- Hinge axle of a powered prosthetic knee; it also turns the angle sensor. Distances run from mid-leg, outboard positive, in mm.
- Shank: two plain bushes, 12 bore, from 18 to 24 on each side. They swing 123° about the axle.
- Thigh cheeks: 12 H7 bores, 25.1 to 31 on each side. The axle goes in from inboard and must not turn or slide in them.
- A retaining plate 1.9 thick lies on the outboard cheek at 31, its straight edge 4.5 from the axis.
- Sensor: hollow rotor starting at 42 and 2.7 deep, 4 mm bore with a flat 1.52 from centre, facing the plate's side.
- About 3,300 N radially, when someone kneels against the full-flexion stop.
- Dry air, bushes not greased. Five a year.

Dry bushes want a hard, smooth, rustproof shaft, so this is 420 stainless, turned, hardened and ground to 11.98 mm.

Each side carries 1,650 N over about 7 mm between the middles of bush and cheek, which is 11.6 N·m. An 8 mm bore leaves a section modulus of 135 mm³, so the stress is 86 MPa and the solid core would be dead weight. The bore stops at 27 mm and leaves the outboard end solid for the slot and the spigot.

A 14 mm head bears on the inboard cheek. A slot 2.1 mm wide, cut to a flat 4.5 mm from the axis, takes the retaining plate, which stops both sliding and turning. The 3.96 mm spigot has its flat on the same side, 1.5 mm from the axis, so the sensor reads the thigh's angle directly.

A grinding wheel can't reach into a sharp corner between journal and head. A rounding of 0.3 mm left there would hold the head about 0.2 mm off a sharp-edged cheek bore, and the slot has only 0.1 mm to spare beside the plate. So a relief groove runs round the axle against the head, 1.5 mm wide and 11.5 mm in diameter. The journal still fills 4.4 mm of that cheek's 5.9 mm bore, and presses on it with 31 MPa.

The part in OpenSCAD (millimetres):

```openscad
// Knee axle.

$fn = 96;

LEAD_IN = 0.3;
POINT = tan(20);  // a 140 degree drill's cone, for each mm of radius
RUN = 0.04;
END_PLAY = 0.1;
SLIP = 0.02;
AXLE_D = 12;
// the spigot turns the potentiometer
AXLE_BORE = 8;
SPIGOT_D = 4;
SPIGOT_FLAT = 1.5;
SPIGOT_L = 3;
CHEEK_FLOOR = 31;
KEEPER_T = 1.9;
KEEPER_EDGE = 4.5;
ARM_IN = -42;
KNEE_AXLE_HEAD = 14;
KNEE_AXLE_HEAD_H = 8.5;
// the grinding wheel runs out here, so that the head seats on the cheek
RELIEF_D = 11.5;
RELIEF_W = 1.5;

KNEE_SHOULDER = -ARM_IN - 0.3;
KNEE_AXLE_FLOOR = 27;
KEEPER_SLOT = [CHEEK_FLOOR - END_PLAY, CHEEK_FLOOR + KEEPER_T + END_PLAY];

SHOULDER_CHAMFER = 0.6;
HEAD_CHAMFER = 0.8;
eps = 0.01;

// A hollow axle along z, which points outboard.
module journal_and_head() {
    r = (AXLE_D - SLIP) / 2;
    head_r = KNEE_AXLE_HEAD / 2;
    bore_r = AXLE_BORE / 2;
    end = -CHEEK_FLOOR - KNEE_AXLE_HEAD_H;

    rotate_extrude()
        polygon([
            [0, KNEE_SHOULDER],
            [r - SHOULDER_CHAMFER, KNEE_SHOULDER],
            [r, KNEE_SHOULDER - SHOULDER_CHAMFER],
            [r, RELIEF_W - CHEEK_FLOOR],
            [RELIEF_D / 2, RELIEF_W - CHEEK_FLOOR],
            [RELIEF_D / 2, -CHEEK_FLOOR],
            [head_r, -CHEEK_FLOOR],
            [head_r, end + HEAD_CHAMFER],
            [head_r - HEAD_CHAMFER, end],
            [bore_r + LEAD_IN, end],
            [bore_r, end + LEAD_IN],
            [bore_r, KNEE_AXLE_FLOOR],
            [0, KNEE_AXLE_FLOOR + bore_r * POINT]
        ]);
}

module spigot() {
    r = (SPIGOT_D - RUN) / 2;
    top = KNEE_SHOULDER + SPIGOT_L;

    difference() {
        rotate_extrude()
            polygon([
                [0, KNEE_SHOULDER - eps],
                [r, KNEE_SHOULDER - eps],
                [r, top - LEAD_IN],
                [r - LEAD_IN, top],
                [0, top]
            ]);
        translate([SPIGOT_FLAT, -5, KNEE_SHOULDER - 2 * eps])
            cube([5 - SPIGOT_FLAT, 10, SPIGOT_L + 4 * eps]);
    }
}

module keeper_slot() {
    translate([KEEPER_EDGE, -10, KEEPER_SLOT[0]])
        cube([10 - KEEPER_EDGE, 20, KEEPER_SLOT[1] - KEEPER_SLOT[0]]);
}

difference() {
    union() {
        journal_and_head();
        spigot();
    }
    keeper_slot();
}
```
